- Closes half of one side of a laboratory cabinet, from its middle seam to a rounded corner cover. It bears only its own weight and a passing knock.
- Datum: outer face, seam plane and lower edge.
- Extent: 480 mm from the seam to the corner cover, and 1888.5 mm high. The next panel starts at the seam, with 0.5 mm between them.
- Corner cover: M5 threads 15 mm behind the face, at heights 290, 940 and 1590.
- Frame rails run along bottom and top, their centre lines 55 mm behind the face. The lower one's underside is at height 1.5, the upper one's top at 1887. M5 fixings go in at 110 and 400 mm from the seam.
- A post beside the seam has its outer face 15 mm behind the panel's. The M6 screws in its ends go in from below and from above, 30 mm behind the face and 15 mm from the seam, and must stay free.
- Plinth: M5 screws come up from below, 17 mm behind the face, at 110 and 400 mm from the seam.
- The cabinet runs on 230 V, and the panel is bonded to earth at its screw seats.
- No screws may show outside. 12 a year.

With no visible screws, every fixing has to sit on a folded edge. One sheet of 1.5 mm 5052-H32 is laser cut and folded on all four sides, which also stiffens a face almost 1.9 m high.

- **Top and bottom:** flanges 67 mm deep reach the rails' centre lines at 55 mm and leave 12 mm beyond the holes' centres. The lower one lies under its rail and the upper one on top. Over the last 30 mm before the seam both are only 22 mm deep, which keeps them clear of the post's screws.
- **Corner side:** a 25 mm lip takes the three M5 screws into the cover.
- **Seam side:** the post leaves only 15 mm, so this lip is 14 mm. A slit divides it, and it is folded in two lengths.

The plinth's screws need threads in 1.5 mm sheet, so the lower flange has 6.4 mm holes for pressed-in M5 nuts.

The sheet stops 0.25 mm short of the seam plane, its half of the gap. Powder coating finishes it, with the screw seats masked.

CAD program (FreeCAD, mm):

```python
"""Right side panel."""

import math
import FreeCAD as App
import Part
from FreeCAD import Vector

X, Y, Z = Vector(1, 0, 0), Vector(0, 1, 0), Vector(0, 0, 1)
CLEAR = {2: 2.4, 2.5: 2.9, 3: 3.4, 4: 4.5, 5: 5.5, 6: 6.6}  # clearance holes by thread
CLINCH_HOLE = {4: 5.4, 5: 6.4}
WIDTH, DEPTH, HEIGHT = 1500, 1200, 2000
SIDE_X, FACE_Y = WIDTH / 2, -DEPTH / 2
SKIN_Z, SILL_Z = 110, 720
THIN = 1.5
THICK = 2
SKIN_TOP = HEIGHT - THIN
SEAM = 1
CORNER = 120
CORNER_LIP = 25
CORNER_Y = FACE_Y + CORNER
PLINTH_SCREW_IN = 17
PROFILE = 30
HALF = PROFILE / 2
SPLIT_POST_X = 720
CROSS_X = 695
SIDE_SCREWS_Y = (-400, -110)
SEAM_SCREWS_Z = (400, 1050, 1700)
SEAM_SCREW_IN = 15


def block(x, y, z):
    size = [abs(b - a) for a, b in (x, y, z)]
    return Part.makeBox(*size, Vector(min(x), min(y), min(z)))


def holes(points, way, d, depth):
    return [Part.makeCylinder(d / 2, depth, Vector(*point), way) for point in points]


def flange(a, b, out, turn, depth, t):
    """Folds a sheet's edge from a to b (on its outer face) toward turn. out points off the sheet."""
    back = 2 * t
    at = lambda u, v: a + out * u + turn * v
    arc = lambda radius, angle: at(-back + radius * math.sin(angle), back - radius * math.cos(angle))
    bent = math.pi / 2
    section = Part.Wire([
        Part.Arc(arc(back, 0), arc(back, bent / 2), arc(back, bent)).toShape(),
        Part.LineSegment(arc(back, bent), at(0, depth)).toShape(),
        Part.LineSegment(at(0, depth), at(-t, depth)).toShape(),
        Part.LineSegment(at(-t, depth), arc(t, bent)).toShape(),
        Part.Arc(arc(t, bent), arc(t, bent / 2), arc(t, 0)).toShape(),
        Part.LineSegment(arc(t, 0), arc(back, 0)).toShape(),
    ])
    return Part.Face(section).extrude(b - a)


def tray(way, y, z, t, front, rear, bottom, top):
    """A sheet at x = 0, with flanges of these depths folded toward way and notched corners."""
    back, notch = 2 * t, 2 * t + 1
    (y0, y1), (z0, z1), turn = y, z, X * way
    sheet = block((0, way * t), (y0 + back, y1 - back), (z0 + notch, z1 - notch))
    return sheet.multiFuse([
        block((0, way * t), (y0 + notch, y1 - notch), (z0 + back, z1 - back)),
        flange(Vector(0, y0, z0 + notch), Vector(0, y0, z1 - notch), -Y, turn, front, t),
        flange(Vector(0, y1, z0 + notch), Vector(0, y1, z1 - notch), Y, turn, rear, t),
        flange(Vector(0, y0 + notch, z0), Vector(0, y1 - notch, z0), -Z, turn, bottom, t),
        flange(Vector(0, y0 + notch, z1), Vector(0, y1 - notch, z1), Z, turn, top, t),
    ]).removeSplitter()


def side_panel(way):
    """Its face is at x = 0, and way is the x direction into the cabinet. y = 0 is the seam plane, and z = 0 lies 110 mm below the panel's lower edge."""
    rear = SIDE_X - SPLIT_POST_X - HALF - 1
    reach = SIDE_X - CROSS_X
    panel = tray(way, (CORNER_Y, -SEAM / 4), (SKIN_Z, SKIN_TOP), THIN, CORNER_LIP, rear, reach + 12, reach + 12)
    cuts = []
    for z in (SKIN_Z, SKIN_TOP - THIN):
        cuts += holes([(way * reach, y, z) for y in SIDE_SCREWS_Y], Z, CLEAR[6], THIN)
        cuts.append(block((way * (SIDE_X - SPLIT_POST_X - 8), way * (reach + 12)), (-PROFILE, 0), (z, z + THIN)))
    cuts += holes([(way * SEAM_SCREW_IN, CORNER_Y, z) for z in SEAM_SCREWS_Z], Y, CLEAR[6], THIN)
    cuts += holes([(way * PLINTH_SCREW_IN, y, SKIN_Z) for y in SIDE_SCREWS_Y], Z, CLINCH_HOLE[5], THIN)
    cuts.append(block((0, way * rear), (-2 * THIN - 1, 0), (SILL_Z - THICK, SILL_Z)))  # the narrow lip is folded in two lengths
    return panel.cut(cuts)


result = side_panel(-1)
Part.show(result)
```
